- Keeps walls away from one rotor of a 195 g quadcopter that drifts at up to 0.5 m/s.
- Datum: rotor axis, heights from the socket's floor.
- Socket: in the pod's outer wall, radius 12.5 mm; 14.8 mm wide, 5.6 mm high. A rib 1 mm wide hangs from its roof to 4.1 mm, between radius 7.6 and 9.5.
- Behind it stands a fixed round tube of 8.2 to 8.3 mm on the rotor axis.
- Rotor: 145 mm diameter. Tips run 22 to 26 mm up; nearer the hub the blades come down to 15 mm.
- Flat walls arrive at 37.5° to one side of the socket's line or 52.5° to the other. Left and right pods are mirror images, and one part must fit all four.
- Carrying case: stay within 100 mm of the axis and 37 mm of height.
- Fitted by hand, without tools, one way up. 200,000 a year.

Because mirrored pods share one part, the guard is symmetrical, and its rim spans 51° to each side to meet walls from both directions. The rim stands about 85 mm from the axis. Two struts carry it from the socket, passing under the blades and rising outside their tips, 10 mm off at blade height.

I estimate 1 N/mm at the rim. A 0.5 m/s bump then pushes it in by 7 mm with 7 N. With a height of 24 mm, and one strut taking it all, that is 170 N·mm on about 4.8 mm³, or 35 N/mm². Polypropylene with 30% glass takes this. The struts are deeper than wide, 4.6 by 2.2 mm at the root, because the bump bends them upward. That brings them nearer the blades, and needs a test.

A fork snaps on the tube: its mouth is 7.3 mm, so each finger opens by about 0.5 mm. A low stem passes under the socket's rib; turned over, it hits the rib.

The part in FreeCAD (millimetres):

```python
"""Guard. The z axis is the rotor's, +x points out through the socket, and the socket's floor lies at z = 43."""

import math

import FreeCAD as App
import Part
from FreeCAD import Vector

DRAFT = 0.6  # degrees a side, by which the fixed tube tapers upward
PLAY = 0.1  # a side, round pieces that lie in a moulded seat
SEAM_POD = 43
POD_TOP = 58.6
POD_R = 12.5
SOCKET_W, SOCKET_TOP = 14.8, 48.6  # for the guard
TUBE_D = 8
TUBE_TOP = POD_TOP - 0.2
GUARD_FOOT, GUARD_ROOT_TOP = SEAM_POD + 0.05, SOCKET_TOP - 0.15
GUARD_MID = (GUARD_FOOT + GUARD_ROOT_TOP) / 2
GUARD_PLATE, FORK_WALL, FORK_REACH, FORK_STEM = 2.6, 1.1, 2.0, 2.4  # the fork clips on the fixed tube
FORK_LEAD = 1.2
GUARD_KEY, GUARD_KEY_X, GUARD_KEY_FOOT = (1.9, 1.0), 8.55, 47.1  # a rib in the socket, which stops a guard that is upside down
RIM_Z, RIM_DIMPLE = 70, (2.4, 4, 0.4)
RIM = [(0, 85.2, 4.4, 2.3), (5, 84.7, 3.9, 2.3), (12, 84.2, 3.3, 2.4), (20, 84.3, 3.0, 2.5), (28, 85.0, 2.9, 2.7),
       (36, 85.6, 2.8, 2.9), (42, 85.4, 2.7, 3.3), (47, 85.0, 2.8, 3.8), (49.5, 84.8, 2.9, 3.9), (51, 84.7, 2.0, 2.7)]
STRUT_ANGLE, STRUT_FROM = 37, 2  # in plan, from a point on the socket's line
STRUT = [(8.6, GUARD_MID, 2.2, 4.6), (20, 46.0, 2.1, 4.6), (34, 46.8, 2.1, 4.6), (48, 48.3, 2.0, 4.5), (60, 50.6, 2.0, 4.2),
         (69.5, 54.2, 2.0, 3.8), (76.5, 58.7, 1.9, 3.3), (81.3, 64.2, 1.9, 2.7), (83.4, RIM_Z, 1.9, 2.0)]
OVAL = [(1, 0), (0.95, 1.12), (0, 1.17), (-0.95, 1.12), (-1, 0)]  # poles of half a bar's section
SIDES = (1, -1)
UP = Vector(0, 0, 1)


def tan(degrees):
    return math.tan(math.radians(degrees))


def polar(r, degrees):
    return r * math.cos(math.radians(degrees)), r * math.sin(math.radians(degrees))


def bezier(poles):
    curve = Part.BezierCurve()
    curve.setPoles(poles)
    return curve.toShape()


def oval(upper, lower):
    """A closed outline of two curves that run the same way between the same ends, each given by its poles."""
    return Part.Wire([bezier(upper), bezier(lower[::-1])])


def bar(points, sizes):
    """A bar of oval section through the points, with its width, which lies level, and its depth at each."""
    steps = [(b - a).normalize() for a, b in zip(points, points[1:])]
    wires = []
    for point, (width, depth), before, after in zip(points, sizes, [Vector(), *steps], [*steps, Vector()]):
        way = (before + after).normalize()
        u = way.cross(UP).normalize()
        v = way.cross(u)
        wires.append(oval(*([point + u * (a * width / 2) + v * (side * b * depth / 2) for a, b in OVAL] for side in SIDES)))
    return Part.makeLoft(wires, True, False, False, 8)


def strut_point(along, z, side):
    x, y = polar(along, STRUT_ANGLE)
    return Vector(STRUT_FROM + x, side * y, z)


def disc(r):
    """A disc as high as the guard's root, with its seam at -x, where the fork is open."""
    return Part.makeCylinder(r, GUARD_ROOT_TOP - GUARD_FOOT, Vector(0, 0, GUARD_FOOT)).rotated(Vector(), UP, 180)


def block(length, width, foot, top):
    """A block from the z axis along +x, centred on y."""
    return Part.makeBox(length, width, top - foot, Vector(0, -width / 2, foot))


rim = [(-angle, *rest) for angle, *rest in RIM[:0:-1]] + RIM
bore = TUBE_D / 2 + (TUBE_TOP - GUARD_FOOT) * tan(DRAFT)
jaw = [(-FORK_REACH, math.sqrt(bore**2 - FORK_REACH**2)), (-FORK_REACH - FORK_LEAD, bore + 0.3), (-TUBE_D, bore + 0.3)]  # barb and lead-in

# the plate that closes the socket
plate = disc(POD_R - PLAY).cut(disc(POD_R - PLAY - GUARD_PLATE))
plate = plate.common(block(POD_R, SOCKET_W - 2 * PLAY, GUARD_FOOT, GUARD_ROOT_TOP))

# the stem between plate and fork passes under the key
stem_top = GUARD_KEY_FOOT - 2 * PLAY
stem = block(POD_R - 2, FORK_STEM, GUARD_FOOT, stem_top)

# the fork, with a way for the socket's key
outline = [(0, 0), *jaw, *[(x, -y) for x, y in jaw[::-1]], (0, 0)]
mouth = Part.Face(Part.makePolygon([Vector(x, y, GUARD_FOOT) for x, y in outline]))
mouth = mouth.extrude(Vector(0, 0, GUARD_ROOT_TOP - GUARD_FOOT))
root = disc(bore + FORK_WALL).fuse([stem, plate]).removeSplitter()
root = root.cut(disc(bore)).cut(mouth)
root = root.cut(block(GUARD_KEY_X, GUARD_KEY[1] + 4 * PLAY, stem_top, GUARD_ROOT_TOP)).removeSplitter()

guard = root
for side in SIDES:
    guard = guard.fuse(bar([strut_point(along, z, side) for along, z, *_ in STRUT], [row[2:] for row in STRUT]))
guard = guard.fuse(bar([Vector(*polar(r, angle), RIM_Z) for angle, r, *_ in rim], [row[2:] for row in rim]))
guard = guard.removeSplitter()

# the dimple in the rim's middle
dimple_x, dimple_z = RIM[0][1], RIM_Z + RIM[0][3] / 2 - RIM_DIMPLE[2]
r_low = RIM_DIMPLE[0] / 2
r_high = r_low + tan(10)
half = RIM_DIMPLE[1] / 2 - r_low
end = Part.makeCone(r_low, r_high, 1, Vector(dimple_x, half, dimple_z), UP, 180)
section = [(-r_low, 0), (r_low, 0), (r_high, 1), (-r_high, 1), (-r_low, 0)]
middle = Part.Face(Part.makePolygon([Vector(dimple_x + x, -half, dimple_z + z) for x, z in section]))
middle = middle.extrude(Vector(0, 2 * half, 0))
dimple = middle.fuse([end, end.rotated(Vector(dimple_x, 0, 0), UP, 180)]).removeSplitter()

result = guard.cut(dimple).removeSplitter()
Part.show(result)
```
